A motor-driven jack tilts the saw unit of a panel saw through 45 degrees. This is its lead screw. Distances count from the end face of the gearmotor's hollow shaft, toward the nut.

- Gearmotor: 150 rpm, 5 Nm. Its hollow shaft has a bore of 14 mm, a length of 63 mm and a keyway for a 5 mm key. A washer with an M5 screw closes the far end and must clamp the screw without play.
- A block with a 24 mm bore surrounds the first 41 mm.
- Nut: bronze, 44 mm long, threaded to suit. It travels 392 mm, with its faces between 350 and 786 mm.
- A clamp collar, bore 20 mm and 12 mm wide, sits just beyond each end of that travel.
- Load: 1.3 kN along the screw, pushing or pulling.
- Full travel within 45 s. The tilt must hold with the power off.
- Sawdust, monthly grease; 300 a year.

The time sets the least lead. In 45 s the motor makes 112 turns, and 392 / 112 = 3.5 mm. Tr20 x 4 is the standard thread that fits: it needs 39 s, and its lead angle of 4 degrees holds the load without a brake. At 30 % efficiency it takes 1,300 N x 4 mm / (2π x 0.3) = 2.8 Nm, within the motor's 5 Nm.

The worst case is a push at full travel, with 764 mm free. The 15.5 mm root buckles at about π² x 210,000 x 2,830 / 764² = 10 kN.

The screw is turned from C45, 862 mm long. Only the outer 522 mm are threaded, because the nut never comes nearer to the motor. The end reaches 1.3 mm past the outer collar.

The drive end is 13.98 mm in diameter with a 40 mm keyseat. It is 0.5 mm shorter than the hollow shaft, so the washer pulls the shaft against the screw's shoulder and not against the screw's own end.

The model, in build123d:

```python
"""Tilt screw, along z with the nut toward +z. The end face of the gearmotor's hollow shaft is at z = 2.5."""

from functools import cache
from build123d import *

KEYWAYS = {14: (5, 3, 2.3), 19: (6, 3.5, 2.8), 28: (8, 4, 3.3)}  # DIN 6885: width, depth in the shaft and in the hub
SCREW_KEY = (14, -29, 40)
TILT_SCREW_L = 802
UP = (0, 0, 1)
RIGHT = (1, 0, 0)
CUT = Mode.SUBTRACT
STANDING = (Align.CENTER, Align.CENTER, Align.MIN)


def on(way, x=0, y=0, z=0):
    """A place whose z axis points that way; if that is level, its y axis points up."""
    return Plane((x, y, z), x_dir=RIGHT if way[2] else (-way[1], way[0], 0), z_dir=way).location


def outline(points, mode=Mode.ADD):
    """Sketch: a polygon through (u, v) or (u, v, corner radius)."""
    with BuildSketch() as sketch:
        Polygon(*[p[:2] for p in points], align=None)
        for u, v, r in (p for p in points if len(p) == 3):
            fillet(sketch.vertices().sort_by_distance((u, v, 0))[0], r)
    add(sketch.sketch, mode=mode)


def boss(points, way, d, length, mode=Mode.ADD):
    with Locations(*[on(way, *p) for p in points]):
        Cylinder(d / 2, length, align=STANDING, mode=mode)


def drill(points, way, d, depth):
    boss(points, way, d, depth, CUT)


def blind(points, way, d, depth):
    """Feature: holes that end in the drill's point."""
    drill(points, way, d, depth)
    with Locations(*[on(way, *p) * Pos(0, 0, depth) for p in points]):
        Cone(d / 2, 0, 0.3 * d, align=STANDING, mode=CUT)


def revolved(profile, mode=Mode.ADD):
    """Feature: the profile (r, z) turned about z."""
    with BuildSketch(Plane.XZ) as section:
        outline(profile)
    revolve(section.sketch, Axis.Z, mode=mode)


def stepped(start, steps, bore=0, lead=0.5):
    """Feature: a shaft along z from start, in steps of (diameter, end), with a lead-in at both ends."""
    rim, z = [], start
    for d, end in steps:
        rim += [(d / 2, z), (d / 2, end)]
        z = end
    first, last = rim[0][0], rim[-1][0]
    revolved([(bore / 2, start), (first - lead, start), (first, start + lead), *rim[1:-1], (last, z - lead), (last - lead, z), (bore / 2, z)])


def key_shape(d, z, length, mode=CUT):
    """Feature: a round-ended key, or its seat, on the +x side of a shaft."""
    width, sunk, depth = KEYWAYS[d]
    with BuildSketch(Plane.YZ.offset(d / 2 - sunk)) as section:
        with Locations((0, z)):
            SlotOverall(length, width, rotation=90)
    extrude(section.sketch, sunk + depth - 0.3, mode=mode)


def lead_screw(length):
    with BuildPart() as p:
        stepped(-60, [(13.98, 2.5), (20, length)], lead=1)
        key_shape(*SCREW_KEY)
        blind([(0, 0, -60)], UP, 5, 14)
    return p.part


@cache
def make_tilt_screw():
    return lead_screw(TILT_SCREW_L)


result = make_tilt_screw()
```
